- Holds down a pair of lead batteries in a rough-terrain barrow. There are two pairs, laid out differently, and one clamp design should fit both.
- Each battery: 181 x 77 x 167 mm high, 6 kg.
- Pair A: the blocks stand 100 mm apart, and the clamp bridges them. Two M6 rods rise in the gap, 24 mm either side of its middle.
- Pair B: the blocks stand side by side, and the clamp lies along their joint. The rods rise beyond both ends, 95.5 mm from the middle.
- Room: 108 mm either way from the middle, 37 mm above the batteries.
- Jolts: allow 3 g upward.
- Damp; 200 a year.

One bar with four holes fits both pairs: two at ±24 mm and two at ±95.5. It is 212 mm long, which leaves 10.5 mm beyond the outer holes and stays inside the 108 mm limit.

Pair A is the harder case, as the bar reaches out past its rods. At 3 g a block lifts with 6 × 9.81 × 3 = 177 N. If it pushes only at the bar's tip, the moment at the rod is 177 × 82 mm = 14.5 N m. A flat strip would bend, so I take an angle, 25 x 25 x 3. An angle loaded along one leg also bends sideways; with that and the hole counted it sees about 41 MPa, and 6063-T6 yields at about 170.

The flat leg lies on the batteries, and the upright leg fits in the 37 mm above them. The holes are 14 mm from the angle's back, so a nut clears the upright leg. In pair B both blocks are then covered, by 14 and 11 mm.

Stock 6063-T6 angle is sawn and drilled. It needs no coating in the damp.

The model, in build123d:

```python
"""Battery clamp."""

from build123d import *

SIDES = (-1, 1)
CLEAR = {3: 3.2, 4: 4.5, 5: 5.5, 6: 6.6, 8: 9}  # clearance holes
BATTERY, BATTERY_PLAY = (181, 77, 167), (2, 1.5)  # the play is at each end, and on each side without a neighbour, so that blocks of up to 185 x 78.5 fit both pairs
CLAMP = (25, 25, 3)
CLAMP_L = 212
CLAMP_HOLE = 14
CLAMP_HOLES = (24, BATTERY[0] / 2 + BATTERY_PLAY[0] + 6 / 2)  # pair A's rods stand between its blocks, and pair B's at both ends

w, h, wall = CLAMP
with BuildPart() as clamp:
    with BuildSketch(Plane.YZ):
        Polygon((0, 0), (w, 0), (w, wall), (wall, wall), (wall, h), (0, h), align=None)
    extrude(amount=CLAMP_L / 2, both=True)
    with Locations(*[(s * x, CLAMP_HOLE) for x in CLAMP_HOLES for s in SIDES]):
        Hole(CLEAR[6] / 2)

result = clamp.part
```
